On top of a thin mast, this piece carries an aircraft's satellite antenna. The mast is a Ø4 mm carbon rod. The antenna weighs 34 g, is Ø60 mm and 13 mm high, and has a flat underside of Ø42 mm that is taped down so that it can be changed. Its Ø3 mm cable leaves the underside 15 mm from the rod's axis and runs down beside the rod. A hard landing triples the antenna's weight to 1 N. The mast stands outdoors in wind and vibration, and a compass in the antenna rules out magnetic parts. The yearly need is 60.

The compass asks for a non-magnetic metal, and a round piece this small is quickest turned from 6061 bar.

A disc of Ø20 × 2 mm gives the tape about 300 mm². It stops 3.5 mm short of the cable, which could not leave straight down past a much larger disc. Below it, a boss of Ø8 × 7 mm lengthens the grip on the rod. Disc and boss together give a bore 9 mm long, more than twice the rod's diameter, so adhesive alone holds the antenna square.

The bore is 4.1 mm, which leaves a glue line of 0.05 mm round the rod. It runs right through, so trapped air and surplus adhesive can escape before the antenna goes on. The lower edges of disc and boss have 0.5 mm chamfers.

The model, in OpenSCAD:

```openscad
// Mast seat.

$fn = 96;

MAST_BORE = 4.1;
SEAT_DISC = [20, 2];  // diameter, thickness
SEAT_BOSS = [8, 7];   // diameter, height
CHAMFER = 0.5;

// Half section (r, z) of the piece, turned about z.
module half_section() {
    bore_r = MAST_BORE / 2;
    disc_r = SEAT_DISC[0] / 2;
    boss_r = SEAT_BOSS[0] / 2;
    t = SEAT_DISC[1];
    h = SEAT_BOSS[1];

    polygon([
        [bore_r, -h],
        [boss_r - CHAMFER, -h],
        [boss_r, -h + CHAMFER],
        [boss_r, 0],
        [disc_r - CHAMFER, 0],
        [disc_r, CHAMFER],
        [disc_r, t],
        [bore_r, t]
    ]);
}

rotate_extrude() half_section();
```
